This is the cantilever of a sheet loader. A gripper frame runs along a rail beneath it.

Datum: the root face, against a steel flange, at the beam's mid-height and mid-width.

- Gripper and sheet: 630 N down, up to 1,422 mm out. If the gripper snags, 1,500 N more, at worst on its outer bar, 1,872 mm out.
- Sag from the 630 N: under 1 mm.
- The outer guide block reaches 1,899 mm out.
- A 20 mm sleeve for a belt wheel crosses level at 1,897 mm, mid-height.
- On top: M5 screws at 151, 244 and 337 mm, 20 mm either side of centre; M5 on centre at 672, 1,222 and 1,772 mm.
- M4 for cable clips: on the hose side every 250 mm from 472 to 1,722 mm, 37 mm above centre; underneath at 50 and 83 mm.
- Room to the sides: hoses 48 mm from centre and their trough 43 mm; belt wheel 50 mm, at its screw heads, and belt clamp 44 mm.
- 120 a year.

Sag decides the section. An 80 × 120 × 5 mm hollow section with rounded corners has I = 3.53·10⁶ mm⁴, so 630 N at 1,422 mm bends it by FL³/3EI = 0.8 mm. In a snag at the outer bar the root stress is (630·1,422 + 1,500·1,872)·60/(3.53·10⁶) = 63 MPa, far below the yield of S235. Standing the section upright puts its depth where it counts, and its 40 mm half-width clears the hose trough by 3 mm and the belt clamp by 4 mm.

The beam is sawn from stock tube and drilled; nothing else has to be formed. At 1,924 mm it reaches past the outer guide block and leaves 17 mm of wall beyond the 20.2 mm hole for the sleeve, which goes through both sides.

The 5 mm wall holds about six turns of an M5 thread. That is a full diameter, so the small screws are tapped straight into it.

The part in OpenSCAD (millimetres):

```openscad
// Arm beam. It runs toward -x from its root face at x = -178; y = 0 is its mid-width, z = 0 its mid-height, and the hose side is -y.

$fn = 96;

PLATE_T = 20;
LINE_D = 4;
CLIP_T = 2;
LINE_CLIP = [LINE_D, [0], 4, 8, CLIP_T];
BLOCK_H = 40;
PAD_T = 8;
POWER_D = 10;
ENCODER_D = 7;
COL_X = 180;
COL_FACE = -COL_X / 2;
ARM_Y = 30;
SADDLE_X = COL_FACE - PAD_T - BLOCK_H;
SADDLE_FACE = SADDLE_X - PLATE_T;
ARM_W = 80;
ARM_H = 120;
ARM_WALL = 5;
ARM_L = 1924;
ARM_Z = 1593;
ARM_X = SADDLE_FACE - PLATE_T;
POWER_CLIP = [POWER_D, [0], 4, 16, CLIP_T];
ENCODER_CLIP = [ENCODER_D, [0], 4, 16, CLIP_T];
MOTOR_CLIPS = [[POWER_CLIP, -212], [ENCODER_CLIP, -245]];  // under the beam: they keep the lift motor's cables above the cup frame
COVER_SCREW_XS = [-1950, -1400, -850];
IDLER_X = -2075;
SLEEVE_D = 20;
SHELF_SCREWS = [for (x = [-515, -422, -329], y = [-20, 20]) [x, ARM_Y + y]];
ARM_LEAD_Z = 1638;
ARM_CLIP_XS = [for (k = [0:5]) -650 - 250 * k];
eps = 0.1;

module centred(w, h, r) {
    offset(r) square([w - 2 * r, h - 2 * r], center = true);
}

// Drills between two heights, a little past each.
module holes(d, z0, z1, points) {
    for (p = points)
        translate([p[0], p[1], z0 - eps])
            cylinder(d = d, h = z1 - z0 + 2 * eps);
}

// A cold-formed hollow section (EN 10219).
module tube(w, h, wall, length) {
    linear_extrude(length)
        difference() {
            centred(w, h, 2 * wall);
            centred(w - 2 * wall, h - 2 * wall, wall);
        }
}

difference() {
    translate([ARM_X - ARM_L, 0, 0])
        rotate([90, 0, 90])
            tube(ARM_W, ARM_H, ARM_WALL, ARM_L);

    holes(5, 0, ARM_H / 2, [for (x = COVER_SCREW_XS) [x, 0]]);
    holes(5, 0, ARM_H / 2, [for (s = SHELF_SCREWS) [s[0], s[1] - ARM_Y]]);
    rotate([90, 0, 0]) {
        holes(SLEEVE_D + 0.2, -ARM_W / 2, ARM_W / 2, [[IDLER_X, 0]]);
        holes(4, 0, ARM_W / 2, [for (x = ARM_CLIP_XS) [x, ARM_LEAD_Z - LINE_CLIP[3] - ARM_Z]]);
    }
    holes(4, -ARM_H / 2, 0, [for (c = MOTOR_CLIPS) [c[1] - c[0][3], 0]]);
}
```
